Four times a year we need the housing of a small belt motor for a robot arm's elbow and wrist, measured from its mounting face (z = 0), which M3 screws on a 30 mm circle, 90 degrees apart from 0 degrees on, pull against the arm, reaching 6 mm in. Inside go a front ball bearing 8 x 16 x 5 mm and a 40 mm stator whose 12 mm stack must lie from z = 11.6 to 23.6, with coils 36.6 mm across standing 3.6 mm out at both ends; an end cap seats at z = 33 with a 40 mm spigot 3 mm long and three M2.5 screws on a 45 mm circle at 60, 180 and 300 degrees. The motor gives up to 0.42 N m, its leads must get out sideways at 0 degrees, and the arm leaves it a 52 mm round space.

Rotor and stator run with a small air gap, so the bearing seat and stator seat must share an axis. That makes this a turned part, with both bored in one chucking, in 6061-T6.

The outside is 50 mm, which leaves 1 mm all round for shifting the motor to tension its belt. The wall is then 5 mm, just enough for M2.5 threads with 1.2 mm of metal on either side.

The front is 7 mm thick: a 5 mm bearing seat of 16.03 mm behind a 2 mm lip, and room for the M3 threads to go right through. A 38 mm step ends at 11.6 mm as the stator's stop and keeps the coils 1 mm off the front. The stator is bonded into 40.05 mm; 0.42 N m puts only about 0.014 MPa on the bond.

The 4.5 mm lead hole sits at z = 27.5, between stack and spigot.

The model, in build123d:

```python
"""Short motor can."""

import math
from collections import namedtuple
from dataclasses import dataclass, replace
from build123d import *

LEAD_IN = 0.5
BOND = 0.05
JOURNAL = {8: 0.008, 12: 0.01, 30: 0.02, 40: 0.02}  # press of an inner ring (m5), by its bore
RETAINED = 0.03  # play of outer rings and rotors, which are bedded in retaining compound
BOSS_D = 9.5
PITCH = {2: 0.4, 2.5: 0.45, 3: 0.5, 4: 0.7, 5: 0.8, 6: 1}
CLEARANCE = {2: 2.4, 2.5: 2.9, 3: 3.4, 4: 4.5, 5: 5.5, 6: 6.6}  # ISO 273 medium
COUNTERBORE = {2: 4.4, 2.5: 5.2, 3: 6.5, 4: 8, 5: 9.5, 6: 11}
CAP = "ISO4762"
FLANGED = "flanged button screw"
Stator = namedtuple("Stator", "od stack overhang bore gap rotor_bore slots rated peak amps grams")
S40_SHORT = Stator(40, 12, 3.6, 25.5, 0.4, 17, 12, 0.15, 0.42, 2.6, (72, 28))


class Bearing(namedtuple("Bearing", "bore od width split bought")):
    @property
    def journal(self):
        return round(self.bore + JOURNAL[self.bore], 3)

    @property
    def seat(self):
        return round(self.od + RETAINED, 3)


MOTOR_BEARING = Bearing(8, 16, 5, 10.6, "BEARING 688")
CAN_D, CAN_FRONT, CAN_STACK_Z, CAN_EXTRA = 50, 7, 11.6, 21
MOTOR_PCD = 30
TIE_PCD = 45
SHAFT_HOLE = 13.5
END_CAP = 4
BRAKE_LENGTH = 14
ENCODER_MOUNT = 6
CAN_LEAD_D = 4.5
CAN_LEAD_Z = 5.5
CHEEK = 10
CUT = Mode.SUBTRACT
ABOVE, BELOW = (Align.CENTER, Align.CENTER, Align.MIN), (Align.CENTER, Align.CENTER, Align.MAX)
AXES = {"x": Vector(1, 0, 0), "y": Vector(0, 1, 0), "z": Vector(0, 0, 1)}


def direction(way):
    return AXES[way[1]] * (1 if way[0] == "+" else -1)


def point(axis, level, u=0, v=0):
    """A point of the plane square to an axis; u and v are the other two coordinates in the order x, y, z."""
    return Vector({"x": (level, u, v), "y": (u, level, v), "z": (u, v, level)}[axis])


def facing(way, level, u=0, v=0, heading=0):
    """A place on that plane whose z points along way and whose x points to heading."""
    return Plane(point(way[1], level, u, v), point(way[1], 0, *polar(1, heading)), direction(way)).location


def polar(radius, angle, about=(0, 0)):
    return about[0] + radius * math.cos(math.radians(angle)), about[1] + radius * math.sin(math.radians(angle))


def bolt_circle(diameter, count, start=0, about=(0, 0)):
    return [polar(diameter / 2, start + 360 * k / count, about) for k in range(count)]


def outline(*corners):
    """Sketch of a polygon; a corner (u, v, r) is rounded."""
    points = [c[:2] for c in corners]
    if sum(a[0] * b[1] - a[1] * b[0] for a, b in zip(points, points[1:] + points[:1])) < 0:
        points.reverse()
    with BuildSketch(mode=Mode.PRIVATE) as sketch:
        Polygon(*points, align=None)
        for u, v, radius in (c for c in corners if len(c) == 3 and c[2]):
            fillet(sketch.vertices().sort_by_distance((u, v, 0))[0], radius)
    return sketch.sketch


def laid(axis, level, sketch):
    plane = {"x": Plane.YZ.offset(level), "y": Plane.XZ.offset(-level), "z": Plane.XY.offset(level)}[axis]
    return sketch.face().moved(plane.location)


def revolved(*corners, mode=Mode.ADD):
    """Revolves an outline of (radius, z) about z."""
    revolve(laid("y", 0, outline(*corners)), Axis.Z, mode=mode)


def turned(start, outside, inside=(), edge=LEAD_IN, floor=None):
    """Revolves steps of (diameter, up to z) from z = start, and chamfers the outer corners but those on a deep floor."""
    def stairs(steps):
        levels = [start] + [z for _, z in steps]
        return [Vector(d / 2, z) for k, (d, _) in enumerate(steps) for z in levels[k:k + 2]]

    corners, points = stairs(outside) + stairs(inside or [(0, outside[-1][1])])[::-1], []
    for before, here, after in zip(corners[-1:] + corners, corners, corners[1:] + corners[:1]):
        back, on = before - here, after - here
        if edge and here.X and here.Y != floor and on.cross(back).Z > 0 and min(back.length, on.length) > 2 * edge:
            points += [here + back.normalized() * edge, here + on.normalized() * edge]
        else:
            points.append(here)
    revolved(*[(p.X, p.Y) for p in points])


def holes(way, level, spots, diameter, depth):
    """Flat-bottomed holes into the face that looks along way."""
    with Locations(*[facing(way, level, *spot) for spot in spots]):
        Cylinder(diameter / 2, depth, align=BELOW, mode=CUT)


@dataclass(frozen=True)
class Screws:
    """A set of screws. Each place lies on the tapped face, with z toward the head; grip is what is clamped."""
    thread: float
    length: float
    grip: float
    places: tuple
    head: str = CAP

    def at(self, *frames):
        return replace(self, places=tuple(frame * place for frame in frames for place in self.places))

    def __add__(self, other):
        return replace(self, places=self.places + other.places)

    def without(self, other):
        return replace(self, places=tuple(place for place in self.places if all((place.position - taken.position).length > 1 for taken in other.places)))

    @property
    def depth(self):
        return math.ceil(self.length - self.grip + 3.5 * PITCH[self.thread])

    @property
    def heads(self):
        return [place * Pos(0, 0, self.grip) for place in self.places]

    def tap(self, depth=None):
        with Locations(*self.places):
            Cylinder(self.thread / 2, depth or self.depth, align=BELOW, mode=CUT)

    def clear(self, sink=0):
        with Locations(*self.places):
            Cylinder(CLEARANCE[self.thread] / 2, self.grip, align=ABOVE, mode=CUT)
        if sink:
            with Locations(*self.heads):
                Cylinder(COUNTERBORE[self.thread] / 2, sink, align=ABOVE, mode=CUT)

    def bosses(self, skin, reach=60):
        """Hollow bosses from the tapped face out to a cover's skin."""
        for place in self.places:
            add(Solid.make_cylinder(BOSS_D / 2, reach, Plane(place)) & skin)
        self.clear(sink=reach)

    def threads(self, depth=None):
        return [{"male": False, "d": self.thread, "pitch": PITCH[self.thread], "from": list(place.position),
                 "to": list((place * Pos(0, 0, -(depth or self.depth))).position)} for place in self.places]


def screws(thread, length, grip, way, level, spots, head=CAP):
    return Screws(thread, length, grip, tuple(facing(way, level, *spot) for spot in spots), head)


def skin(rows, inset=0, mode=Mode.ADD):
    """Lofts a sculpted body through rows; an inset one is the room inside, and runs out at both ends."""
    sections = []
    for k, (z, x0, x1, y0, y1, *radii) in enumerate(rows):
        z += inset / 8 * ((k == len(rows) - 1) - (k == 0))
        x0, x1, y0, y1, front, rear = x0 + inset, x1 - inset, y0 + inset, y1 - inset, radii[0] - inset, radii[-1] - inset
        sections.append(laid("z", z, outline((x0, y0, rear), (x1, y0, front), (x1, y1, front), (x0, y1, rear))))
    loft(sections, mode=mode)


def motor_screws(deck, angles):
    return screws(3, deck + 6, deck, "-z", 0, [polar(MOTOR_PCD / 2, angle) for angle in angles], FLANGED)


def tie_screws(braked):
    grip = END_CAP + ENCODER_MOUNT + braked * BRAKE_LENGTH
    return screws(2.5, grip + 6, grip, "+z", 0, bolt_circle(TIE_PCD, 3, 60))


stator = S40_SHORT

end = CAN_EXTRA + stator.stack
with BuildPart() as can:
    turned(0, [(CAN_D, end)], [(SHAFT_HOLE, CAN_FRONT - MOTOR_BEARING.width), (MOTOR_BEARING.seat, CAN_FRONT), (stator.od - 2, CAN_STACK_Z), (stator.od + BOND, end)],
           floor=CAN_FRONT - MOTOR_BEARING.width)
    motor_screws(CHEEK, range(0, 360, 90)).tap(CAN_FRONT)
    tie_screws(True).at(Pos(0, 0, end)).tap()
    holes("+x", CAN_D / 2, [(0, end - CAN_LEAD_Z)], CAN_LEAD_D, 6)  # way of the leads

result = can.part
```
